- Short tube that carries a water nozzle and turns by hand in a fixed collar. A propeller runs just behind it, so no opening may exceed 8 mm.
- Datum: tube axis on the shell's outer face; z outward.
- Shell: 2.5 thick, hole 59.4, with a fixed tooth at the bottom, 5 wide, tip at 27.3 radius. The tooth must stop the tube at -45° and 80°.
- Collar: bore 59.1, front face at z 19, front wall 2.4 thick. A 12 mm gap in that wall, out to 31.4 radius, lets a lug in at -70°.
- An M5 stud presses from above at z 10.6.
- The nozzle, 57.8 across with a 53 bore, is welded on at z 20.8, tilted 12° toward +x (y is up) from a bend on the tube's axis at z 17.5.
- Flow 19 m³/h; 40,000 a year; pool water and sun.

Five upright bars cross the bore at a pitch of 9 mm. Each is 1.6 mm thick and 8 mm deep along the flow, so the gaps are 7.8 mm or less while nothing pushes on the bars. They cover about 17% of the bore.

Alone, these bars are too limber to keep a finger out. The longest spans 53 mm, and in ASA (E about 2300 MPa, I = 2.1 mm⁴) 1 N sideways at its middle bends it by FL³/192EI = 0.16 mm. So 1 N on each of two neighbours opens their gap from 7.7 to 8 mm, and a finger can wedge its way through. Two level cross bars, 1.6 mm thick and 8 mm deep, therefore tie the upright ones together 9 mm above and below the axis. They cut the span to 18 mm. Even if the crossings hold the bars only sideways, 1 N then bends one by FL³/96EI = 0.013 mm, so it takes about 12 N on each of two neighbours to open their gap to 8 mm. The cross bars raise the covered share of the bore to about 23%, which is the price of the guard.

The tube is 58.6 mm across, with a 69 mm flange that rests on the collar. A lug 10 mm wide reaches 1.8 mm beyond the tube. It enters through the collar's gap at -70° and then runs behind the front wall. A notch at the inner end gives the shell's tooth 125° of travel, so the tube never returns to that gap in use.

The stud bears in a groove 0.8 mm deep, and its marks don't spoil the running surface. A shallow socket in the flange centres the nozzle for solvent welding, so both parts are ASA. Two jaws mould the outside with its groove.

The model, in CadQuery:

```python
"""Outlet spigot. Turns in the collar, where its lug keeps it until the collar is unscrewed. The knob clamps it in its groove, and bars across its bore, tied by two cross bars, keep fingers from the propeller."""

import math
import cadquery as cq

DRAFT = 0.6
SHELL_WALL = 2.5
JET_BEND = 17.5
JET_SKEW = 12
JET_BORE = 53
JET_SPIGOT = 58.6
JET_FLANGE = 69
JET_GROOVE = 0.8
COLLAR_H = 19
COLLAR_WALL = 2.4
NOZZLE_Z = COLLAR_H + 1.8  # where the nozzle stands on its spigot
KNOB_Z = 10.6
GUARD_BARS, BAR_PITCH, BAR = 5, 9, (1.6, 8)  # gaps under 8
CROSS_BAR_Y = 9  # a level bar so far above and below the axis ties the upright ones, which a finger would otherwise push apart
NOZZLE_TURN, JET_TOOTH = (-45, 80), (5, 27.3)  # a tooth in the shell (width, tip's radius) stops the nozzle where its flap still falls shut
JET_LUG = (10, 2.4, 31.1)


def level(z, x=0, y=0):
    """A level workplane that looks up."""
    return cq.Workplane("XY", origin=(x, y, z))


def spigot_notch():
    """The room for the shell's tooth."""
    half = math.degrees(math.atan2(JET_TOOTH[0] / 2, JET_TOOTH[1]))
    start, end = -90 - NOZZLE_TURN[1] - half, -90 - NOZZLE_TURN[0] + half
    low, high = -SHELL_WALL - 1, 0.3
    return (
        level(low)
        .cylinder(high - low, JET_SPIGOT / 2 + 1, angle=end - start, centered=(True, True, False))
        .rotate((0, 0, 0), (0, 0, 1), start)
    )


width, thick, reach = JET_LUG
r, floor, flange = JET_SPIGOT / 2, JET_SPIGOT / 2 - JET_GROOVE, JET_FLANGE / 2
groove = [(r, KNOB_Z - 2.9), (floor, KNOB_Z - 2.7), (floor, KNOB_Z + 2.7), (r, KNOB_Z + 2.9)]

bars = level(NOZZLE_Z).rarray(BAR_PITCH, 1, GUARD_BARS, 1).rect(BAR[0], JET_SPIGOT).extrude(-BAR[1], taper=1)
cross_bars = level(NOZZLE_Z).rarray(1, 2 * CROSS_BAR_Y, 1, 2).rect(JET_SPIGOT, BAR[0]).extrude(-BAR[1], taper=1)
bore = level(-SHELL_WALL).circle((JET_BORE + 0.3) / 2).extrude(30, taper=DRAFT).cut(bars).cut(cross_bars)

lug = (
    cq.Workplane("XZ", origin=(0, 1 - r, COLLAR_H - COLLAR_WALL - 0.2 - thick / 2))
    .rect(width, thick)
    .extrude(4, taper=1)
    .intersect(level(0).circle(reach).extrude(COLLAR_H))
)

# locates the nozzle
seat = (
    level(NOZZLE_Z, (NOZZLE_Z - JET_BEND) * math.tan(math.radians(JET_SKEW)))
    .circle((JET_SPIGOT + 0.8) / 2)
    .extrude(1, taper=-3)
)

spigot = (
    cq.Workplane("XZ")
    .polyline([
        (0, -SHELL_WALL),
        (r - 0.6, -SHELL_WALL),
        (r, 0.6 - SHELL_WALL),
        *groove,
        (r, COLLAR_H),
        (flange, COLLAR_H + 0.1),
        (flange - 0.05, NOZZLE_Z + 0.8),
        (0, NOZZLE_Z + 0.8),
    ])
    .close()
    .revolve(360, (0, 0, 0), (0, 1, 0))
    .edges(">Z")
    .fillet(0.8)
    .union(lug)
    .cut(bore)
    .cut(spigot_notch())
    .cut(seat)
)

result = spigot
```
